The housing of a three-jaw air gripper holds its cylinder and guides its jaws. Heights run from the robot's plate: a 5 mm flange with a Ø77.9 × 3.7 spigot closes the rear, and three M6 bolts pass on Ø90 at 90°, 210° and 330°. Three M5 screws on Ø87 at 60°, 180° and 300° hold the flange; its two hoseless air ports sit on Ø88 at 75° and 105°, each sealed to the housing by a 5 × 1 O-ring. Two 5 mm dowels reach through it into the housing on Ø90 at 0° and 120°. The housing also takes three accessories: a pressure star on its face, a dirt cover and 4 mm round magnetic switches. A Ø77.7 piston slides with its 2.62 mm seal, on Ø73.4, at heights 13.8 to 25; its Ø15.94 rod carries a wedge with three flats 11.97 from the axis. Jaws at 30°, 150° and 270° slide 5 mm, with necks 15.94 wide, ribs 23 × 8.94 and soles at 35.53; each carries 1,780 N at height 79. A Ø38.8 cover sits at 51.6, and 17 × 13 sensor clamps sit behind the jaws at radius 44.7, height 21. Air at 8 bar enters through G1/8 fittings at 75° and 105°. The room is Ø135 × 60, the place dry, and 500 are needed yearly.

One piece has to seal 8 bar and guide three loaded jaws, so bore and slots are cut in the same block of 7075-T6: turned, milled and fine-bored, then hard anodised for wear.

- A Ø78 bore squeezes the piston seal by 12% and leaves 2.7 mm of wall to the M6 holes, or 2.2 mm at the relief round the air inlet. The magnetic switches' slots leave only 1.5 mm, or 1.0 mm at the relief. That holds: at 8 bar even a whole ring 1.0 mm thick would see 0.8 × 39.5 / 1.0 = 32 MPa, and 7075-T6 yields at about 500.
- The rod runs in a Ø16 collar 8.7 mm long, with its seal groove. Three flats 12 mm from the axis guide the wedge as well.
- The T-slots are 16 mm wide at the neck and 23.6 mm at the ribs. Only the neck guides sideways, with 0.06 mm of play before coating.
- The jaws' tipping moment loads the slots' roots, so these have a 0.5 mm radius.
- Scallops between the jaws save mass and let a key reach the M6 heads, which sit at height 32.5.
- The air slots enter the bore beyond both ends of the seal's travel.

CAD program (build123d, mm):

```python
"""Body."""

from math import cos, radians, sin, sqrt, tan
from build123d import *

JAW_ANGLES = (270, 150, 30)
BOLT_ANGLES = (90, 210, 330)
EDGE, LEAD, THREAD_LEAD = 0.3, 0.5, 0.2  # edge break, lead-in chamfer, countersink at a tapped hole's mouth
DRILL_POINT = 140  # degrees, at the bottom of a blind hole
PITCH = {2: 0.4, 2.5: 0.45, 3: 0.5, 4: 0.7, 5: 0.8, 8: 1.25}  # ISO metric coarse
BORE_D, ROD_D = 78, 16
CYLINDER_D, HEAD_D, FLAT_R = 100, 120, 50.2
FLANGE_T = 5
HEAD_Z = 28.5
LEDGE_Z = 36.5
FACE_Z = 53
SCALLOP_APEX, SCALLOP_R, SCALLOP_ANGLE = 34.8, 50, 20
SCALLOP_FOOT, SCALLOP_TOP = 4, 2
BOLT_R, BOLT_D, BOLT_SEAT_D, BOLT_SEAT_Z = 45, 6.6, 11, 32.5  # M6 on PCD 90
STAR_R, STAR_MOUTH_D, STAR_MOUTH, STAR_D = 29, 13, 2.5, 12  # seats of the pressure star, H8
SLOT_W, SLOT_RIB_W, SLOT_Z, RIB_H = 16, 23.6, 35.5, 9
SLOT_ROOT = 0.5  # radius at the roots of the T-slots' floor and lips, which bear the fingers' moment
GUARD_M, GUARD_Y, GUARD_Z = 3, 15.7, 32.7  # threads for the dirt cover
NOTCH_ANGLE, NOTCH_W, NOTCH_R, NOTCH_END = 228, 8, 43.8, 44
C_SLOT_D, C_SLOT_R, C_SLOT_Y, C_SLOT_END, C_SLOT_POINT = 4.1, 42.5, 2.5, 42.5, 118  # C-slots for 4 mm round magnetic switches
STAR_DEPTH, STAR_CORE_D, STAR_CORE_DEPTH, GUARD_THREAD = 12.5, 11.8, 13, 7
COLLAR_D, COLLAR_Z, ROOF_Z, WELL_Z = 30, 23.2, 29, 31.9  # the collar's end is the piston's front stop
GUIDE_R, WELL_REACH, WELL_CORNER = 12, 21, 5.5  # the flats, and the room for the hooks
UNDERCUT_START, UNDERCUT_CORNER = 6.5, 10  # the T-slots end short of the axis and leave the flats standing
BORE_LEAD = (0.5, 1.2)  # 23 degree lead-in for the seals
ROD_GROOVE_D, ROD_GROOVE_W, ROD_SEAL_Z = 19.1, 2, 25.4
DOWEL_ANGLES, DOWEL_D, DOWEL_DEPTH = (0, 120), 5, 7  # H7, on the bolt circle
OPEN_ANGLE, CLOSE_ANGLE, PORT_Z = 75, 105, 13
PORT_D = 9.73
PORT_CORE = 8.8
PORT_DEPTH = 7.4
PORT_DRILLED = 8.8
PORT_FACE_D, PORT_FACE_R = 15, 49.3  # its sealing face
HOSELESS_R = 44
RISER_R, RISER_D = 43, 3  # joins each side port, beyond the end of a fitting's stud, to its hoseless port
GALLERY_D, GALLERY_H, GALLERY_R = 20, 1.5, 33  # from the closing riser to the front chamber, ahead of the piston seal's travel
INLET_R, INLET_Z = 32, 10.6  # a like slot from the opening port to the rear chamber
BORE_RELIEF = (9, 10.7)  # the bore is wider round the inlet, so that the piston seal goes in without touching its edge
PORT_SEAL_D, PORT_SEAL_DEPTH = 7, 0.75
PLUG_M = 5
PURGE_ANGLE, PURGE_Y, PURGE_Z, PURGE_D, PURGE_DEPTH, PURGE_THREAD = 330, 14, 32.7, 3.3, 38, 6.5
FLANGE_SCREW_ANGLES = (60, 180, 300)
FLANGE_SCREW_R = 43.5
FLANGE_SCREW_M = 5
FLANGE_THREAD = 8.5
COVER_Z = 51.6
COVER_SEAT_D = 39.4
COVER_SCREW_R = 16
COVER_SCREW_M = 2.5
COVER_THREAD = 5
SENSOR_R = 49.5
SENSOR_HOLE_D = 8.5
SENSOR_GROOVE_R, SENSOR_GROOVE_D = 49, 9.5
HOLDER_R = 44.7
HOLDER_Z = 21
POCKET_W, POCKET_L, POCKET_CORNER = 18, 14, 2
HOLDER_M, HOLDER_SCREW_X, HOLDER_SCREW_Y = 2.5, 5.7, 3
HOLDER_THREAD = 3.6
FIXING_SPOTS = [(-HOLDER_SCREW_X, side * HOLDER_SCREW_Y) for side in (-1, 1)]
BELOW = (Align.CENTER, Align.CENTER, Align.MAX)
ABOVE = (Align.CENTER, Align.CENTER, Align.MIN)
FROM_LEFT = (Align.MIN, Align.CENTER)


def polar(r, angle, y=0):
    """The point r out along the ray at that angle, and y to the left of the ray."""
    a = radians(angle)
    return r * cos(a) - y * sin(a), r * sin(a) + y * cos(a)


def side_plane(r, angle, z=0):
    """A plane that faces outward at that angle: x runs across, y along the gripper's axis."""
    return Plane((*polar(r, angle), z), x_dir=(*polar(0, angle, 1), 0), z_dir=(*polar(1, angle), 0))


def rear(z):
    """A plane at that height that faces the robot."""
    return Location((0, 0, z), (180, 0, 0))


def core_d(m):
    return round(m - PITCH[m], 2) if m < 8 else 6.8


def drilled(m, thread):
    """How deep the core hole under a blind thread is."""
    return round(thread + 1.6 * PITCH[m], 1)


def bore(d, depth, lead=0):
    """A hole down from each current location, with a 45 degree lead-in."""
    Cylinder(d / 2, depth, align=BELOW, mode=Mode.SUBTRACT)
    if lead:
        Cone(d / 2, d / 2 + lead, lead, align=BELOW, mode=Mode.SUBTRACT)


def tapped(m, thread, lead=0):
    """A blind thread down from each current location."""
    bore(m, thread, lead)
    bore(core_d(m), drilled(m, thread))


def drill_point(d, angle, align=BELOW):
    """The cone that a drill leaves beyond each current location."""
    radii = (0, d / 2) if align == BELOW else (d / 2, 0)
    Cone(*radii, d / 2 / tan(radians(angle / 2)), align=align, mode=Mode.SUBTRACT)


def turned(points):
    """The half section through these (radius, height) points."""
    with BuildSketch(Plane.XZ) as section:
        Polygon(*points, align=None)
    return section.sketch


def groove(d, out, middle, width):
    """The corners of a seal's groove in a diameter, from below."""
    return [(out / 2, middle - width / 2), (d / 2, middle - width / 2), (d / 2, middle + width / 2), (out / 2, middle + width / 2)]


def scallop_line(offset=0, reach=46):
    """The scallop's wall, or a line offset outward from it, for the scallop at 0 degrees: start, two tangent points, end."""
    a = radians(SCALLOP_ANGLE)
    centre, r = SCALLOP_APEX + SCALLOP_R / cos(a), SCALLOP_R - offset
    x, y = centre - r * cos(a), r * sin(a)
    far = x + (reach - y) * tan(a)
    return [(far, -reach), (x, -y), (x, y), (far, reach)]


def scallop():
    """What is milled away between two jaws: the wall with its round foot and top, swept along the scallop."""
    start, first, second, end = scallop_line()
    outward = Vector(*polar(1, SCALLOP_ANGLE))
    height, width = FACE_Z - LEDGE_Z, 20
    with BuildPart() as cut:
        with BuildLine(Plane.XY.offset(LEDGE_Z)) as path:
            Line(start, first)
            RadiusArc(first, second, SCALLOP_R)
            Line(second, end)
        with BuildSketch(Plane((*start, LEDGE_Z), x_dir=outward, z_dir=outward.cross(Vector(0, 0, 1)))):
            with BuildLine():
                FilletPolyline((width, 0), (0, 0), (0, height - SCALLOP_TOP), radius=SCALLOP_FOOT)
                RadiusArc((0, height - SCALLOP_TOP), (-SCALLOP_TOP, height), -SCALLOP_TOP)
                Polyline((-SCALLOP_TOP, height), (-SCALLOP_TOP, height + 1), (width, height + 1), (width, 0))
            make_face()
        sweep(path=path.line)
    return cut.part


def undercut():
    """The room for a jaw's ribs, from its inner end outward, with its round roots."""
    with BuildPart() as cut:
        with BuildSketch(Plane.XY.offset(SLOT_Z)):
            RectangleRounded(HEAD_D + UNDERCUT_CORNER, SLOT_RIB_W, UNDERCUT_CORNER, align=FROM_LEFT)
        extrude(amount=RIB_H)
        fillet(cut.edges().filter_by(Plane.XY), SLOT_ROOT)
    return cut.part


def on_rim(y):
    """How far out the head's rim stands, y beside a slot's middle."""
    return sqrt((HEAD_D / 2) ** 2 - y ** 2)


def on_slot_mouth(p):
    """Whether that point lies where a T-slot comes out of the head's rim."""
    in_line = any(polar(p.X, -a, p.Y)[0] > 0 and abs(polar(p.X, -a, p.Y)[1]) < SLOT_RIB_W / 2 + 0.01 for a in JAW_ANGLES)
    return in_line and abs(Vector(p.X, p.Y).length - HEAD_D / 2) < 0.01 and SLOT_Z - 0.01 < p.Z < FACE_Z - 1


def c_slot_spots():
    return [polar(C_SLOT_R, NOTCH_ANGLE, side * C_SLOT_Y) for side in (-1, 1)]


cylinder, head, rod, wall = CYLINDER_D / 2, HEAD_D / 2, ROD_D / 2, BORE_D / 2
(wider, ramp), (low, high) = BORE_LEAD, BORE_RELIEF
with BuildPart() as body:
    # Cylinder and head, with the bore and its relief, and the collar with the rod's guide and seal groove
    revolve(turned([
        (wall + wider, FLANGE_T), (cylinder - EDGE, FLANGE_T), (cylinder, FLANGE_T + EDGE), (cylinder, HEAD_Z),
        (head - EDGE, HEAD_Z), (head, HEAD_Z + EDGE), (head, FACE_Z - EDGE), (head - EDGE, FACE_Z), (rod, FACE_Z),
        *reversed(groove(ROD_GROOVE_D, ROD_D, ROD_SEAL_Z, ROD_GROOVE_W)),
        (rod, COLLAR_Z + EDGE), (rod + EDGE, COLLAR_Z), (COLLAR_D / 2, COLLAR_Z), (COLLAR_D / 2, ROOF_Z), (wall, ROOF_Z),
        (wall, high + ramp), (wall + wider, high), (wall + wider, low), (wall, low - ramp), (wall, FLANGE_T + ramp)]), Axis.Z)

    # Flats, scallops and the open seats of the mounting bolts
    with Locations(*[side_plane(FLAT_R, a, FACE_Z) for a in BOLT_ANGLES]):
        Box(HEAD_D, 2 * FACE_Z, head - FLAT_R, align=ABOVE, mode=Mode.SUBTRACT)
    with PolarLocations(0, 3, BOLT_ANGLES[0]):
        add(scallop(), mode=Mode.SUBTRACT)
    with BuildSketch(Plane.XY.offset(BOLT_SEAT_Z)):
        with PolarLocations(BOLT_R + BOLT_SEAT_D / 2, 3, BOLT_ANGLES[0]):
            SlotCenterToCenter(BOLT_SEAT_D, BOLT_SEAT_D)
    extrude(amount=FACE_Z - BOLT_SEAT_Z, mode=Mode.SUBTRACT)
    with Locations(*[(*polar(BOLT_R, a), BOLT_SEAT_Z) for a in BOLT_ANGLES]):
        bore(BOLT_D, BOLT_SEAT_Z, EDGE)

    # T-slots
    with BuildSketch(Plane.XY.offset(SLOT_Z)):
        with PolarLocations(0, 3, JAW_ANGLES[0]):
            Rectangle(head + 1, SLOT_W, align=FROM_LEFT)
    extrude(amount=FACE_Z - SLOT_Z, mode=Mode.SUBTRACT)
    with PolarLocations(UNDERCUT_START, 3, JAW_ANGLES[0]):
        add(undercut(), mode=Mode.SUBTRACT)
    chamfer([edge for edge in body.edges() if on_slot_mouth(edge @ 0.5)], EDGE)
    for a in JAW_ANGLES:
        for start, z in ((UNDERCUT_START + UNDERCUT_CORNER, SLOT_Z + RIB_H), (0, FACE_Z)):
            with BuildSketch(side_plane(start, a)):
                with Locations(*[(side * SLOT_W / 2, z) for side in (-1, 1)]):
                    RegularPolygon(EDGE, 4)  # both edges of each lip are broken
            extrude(amount=head, mode=Mode.SUBTRACT)

    # The wedge's well with its three guide flats, and the cover's seat over it
    with BuildSketch(Plane.XY.offset(WELL_Z)):
        RegularPolygon(GUIDE_R, 3, major_radius=False, rotation=JAW_ANGLES[0])
        Circle(WELL_REACH - WELL_CORNER, mode=Mode.INTERSECT)
        with PolarLocations(WELL_REACH / 2, 3, JAW_ANGLES[0]):
            RectangleRounded(WELL_REACH, SLOT_W, WELL_CORNER)
    extrude(amount=FACE_Z - WELL_Z, mode=Mode.SUBTRACT)
    for a in BOLT_ANGLES:
        with BuildSketch(side_plane(0, a - 90)):
            with Locations((GUIDE_R, COVER_Z)):
                RegularPolygon(LEAD, 4)
        extrude(amount=SLOT_W / 2, both=True, mode=Mode.SUBTRACT)
    with Locations((0, 0, WELL_Z)):
        bore(ROD_D, EDGE, EDGE)
    with Locations((0, 0, FACE_Z)):
        bore(COVER_SEAT_D, FACE_Z - COVER_Z)
    with Locations(*[(*polar(COVER_SCREW_R, a), COVER_Z) for a in BOLT_ANGLES]):
        tapped(COVER_SCREW_M, COVER_THREAD)

    # Seats of the pressure star
    with Locations(*[(*polar(STAR_R, a), FACE_Z) for a in BOLT_ANGLES]):
        bore(STAR_MOUTH_D, STAR_MOUTH, EDGE)
        bore(STAR_D, STAR_DEPTH)
        bore(STAR_CORE_D, STAR_CORE_DEPTH)
        with Locations((0, 0, -STAR_CORE_DEPTH)):
            drill_point(STAR_CORE_D, DRILL_POINT)
        with Locations((0, 0, -STAR_MOUTH)):
            bore(STAR_D, EDGE, EDGE)

    # Behind each jaw: the holder's pocket, the sensor's way, and the threads for the dirt cover
    for a in JAW_ANGLES:
        with BuildSketch(side_plane(HOLDER_R, a, HOLDER_Z)):
            RectangleRounded(POCKET_W, POCKET_L, POCKET_CORNER)
        extrude(amount=cylinder - HOLDER_R + 1, mode=Mode.SUBTRACT)
        with Locations(side_plane(HOLDER_R, a, HOLDER_Z)), Locations(*FIXING_SPOTS):
            tapped(HOLDER_M, HOLDER_THREAD)
        with Locations((*polar(SENSOR_R, a), SLOT_Z)):
            bore(SENSOR_HOLE_D, SLOT_Z - HOLDER_Z)
        with Locations((*polar(SENSOR_GROOVE_R, a), HOLDER_Z - POCKET_L / 2)):
            bore(SENSOR_GROOVE_D, HOLDER_Z)
        with Locations(side_plane(head, a, GUARD_Z)), Locations((-GUARD_Y, 0), (GUARD_Y, 0)):
            tapped(GUARD_M, GUARD_THREAD)
            bore(GUARD_M, *[head - on_rim(GUARD_Y) + THREAD_LEAD] * 2)

    # Notch with the two C-slots
    with BuildSketch(side_plane(NOTCH_R, NOTCH_ANGLE)):
        SlotOverall(2 * NOTCH_END, NOTCH_W, rotation=90)
    extrude(amount=head - NOTCH_R, mode=Mode.SUBTRACT)
    with Locations(*[(*spot, C_SLOT_END) for spot in c_slot_spots()]):
        bore(C_SLOT_D, C_SLOT_END)
        drill_point(C_SLOT_D, C_SLOT_POINT, ABOVE)

    # Air: side ports, risers from the hoseless ports, the ways into both chambers, and the purge port
    with Locations(*[side_plane(PORT_FACE_R, a, PORT_Z) for a in (OPEN_ANGLE, CLOSE_ANGLE)]):
        Cylinder(PORT_FACE_D / 2, cylinder - PORT_FACE_R + 1, align=ABOVE, mode=Mode.SUBTRACT)
        bore(PORT_D, PORT_DEPTH)
        bore(PORT_CORE, PORT_DRILLED)
    for a, end in ((OPEN_ANGLE, PORT_Z), (CLOSE_ANGLE, ROOF_Z)):
        with Locations(Pos(*polar(HOSELESS_R, a)) * rear(FLANGE_T)):
            bore(PORT_SEAL_D, PORT_SEAL_DEPTH)
        with Locations(Pos(*polar(RISER_R, a)) * rear(FLANGE_T)):
            bore(RISER_D, end - FLANGE_T)
    with Locations((*polar(INLET_R, OPEN_ANGLE), INLET_Z), (*polar(GALLERY_R, CLOSE_ANGLE), ROOF_Z)):
        bore(GALLERY_D, GALLERY_H)
    with Locations(side_plane(FLAT_R, PURGE_ANGLE, PURGE_Z)), Locations((PURGE_Y, 0)):
        tapped(PLUG_M, PURGE_THREAD)
        bore(PURGE_D, PURGE_DEPTH)
        with Locations((0, 0, -PURGE_DEPTH)):
            drill_point(PURGE_D, DRILL_POINT)

    # Rear face: the flange's threads and the dowel holes
    with Locations(*[Pos(*polar(FLANGE_SCREW_R, a)) * rear(FLANGE_T) for a in FLANGE_SCREW_ANGLES]):
        tapped(FLANGE_SCREW_M, FLANGE_THREAD)
    with Locations(*[Pos(*polar(BOLT_R, a)) * rear(FLANGE_T) for a in DOWEL_ANGLES]):
        bore(DOWEL_D, DOWEL_DEPTH, EDGE)

result = body.part
```
